A battery switch sits on the flat metal lid of an outdoor robot, and its joint must keep out water jets (IP65). From the switch's centre, its base is a square of 68 mm. An insulating block of 41 × 21 mm, centred 10 mm toward the robot's middle, passes down through a lid window of 42 × 22 mm; both have 8 mm corners. Four M4 screws come up from below, 25 mm to either side, in rows 25 mm toward the robot's middle and 6 mm away from it. Flat washers, 10 mm across and 1 mm thick, lie round these screws between lid and switch and carry the clamp. The lid is coated sheet and not perfectly flat. 300 a year.

A coated sheet lid needs a seal that follows small waves under light pressure, so I choose soft closed-cell foam over solid rubber.

The sheet is 1.5 mm thick. The washers hold the gap at 1 mm, so the foam is squeezed by a third however hard the screws are tightened. Its four holes are 10.3 mm, to let the washers lie inside the seal and bear directly on both faces.

The outline follows the switch's base, with 6 mm corners, and the window follows the lid's. Between them the band is at least 13 mm wide at the sides. Where the holes interrupt it, almost 4 mm of foam still lies outside each one, so water must pass foam before it reaches a screw.

A steel-rule die cuts outline, window and holes in one stroke and is cheap enough for 300 a year.

The model, in build123d:

```python
"""Isolator gasket, drawn in its place on the robot: the switch's centre is at ISOLATOR_AT, and the robot's middle lies toward -Y."""

from build123d import *

SEAL_T = 1.5
ISOLATOR_AT = (240, 122)
ISOLATOR_W = 68


def holes(places, d, plane=Plane.XY):
    with BuildSketch(plane) as sketch:
        with Locations(*places):
            Circle(d / 2)
    return sketch.sketch


ISOLATOR_SCREWS = [(ISOLATOR_AT[0] + x, ISOLATOR_AT[1] + y) for x in (-25, 25) for y in (-25, 6)]
ISOLATOR_WINDOW_AT, ISOLATOR_WINDOW = (ISOLATOR_AT[0], ISOLATOR_AT[1] - 10), (42, 22, 8)
WASHER = {5: (5.3, 10, 1), 12: (13, 24, 2.5), 16: (17, 30, 3)}

with BuildPart() as gasket:
    with BuildSketch():
        with Locations(ISOLATOR_AT):
            RectangleRounded(ISOLATOR_W, ISOLATOR_W, 6)
        with Locations(ISOLATOR_WINDOW_AT):
            RectangleRounded(*ISOLATOR_WINDOW, mode=Mode.SUBTRACT)
    extrude(amount=SEAL_T)
    extrude(holes(ISOLATOR_SCREWS, WASHER[5][1] + 0.3), amount=SEAL_T, mode=Mode.SUBTRACT)  # a washer in each hole sets the squeeze

result = gasket.part
```
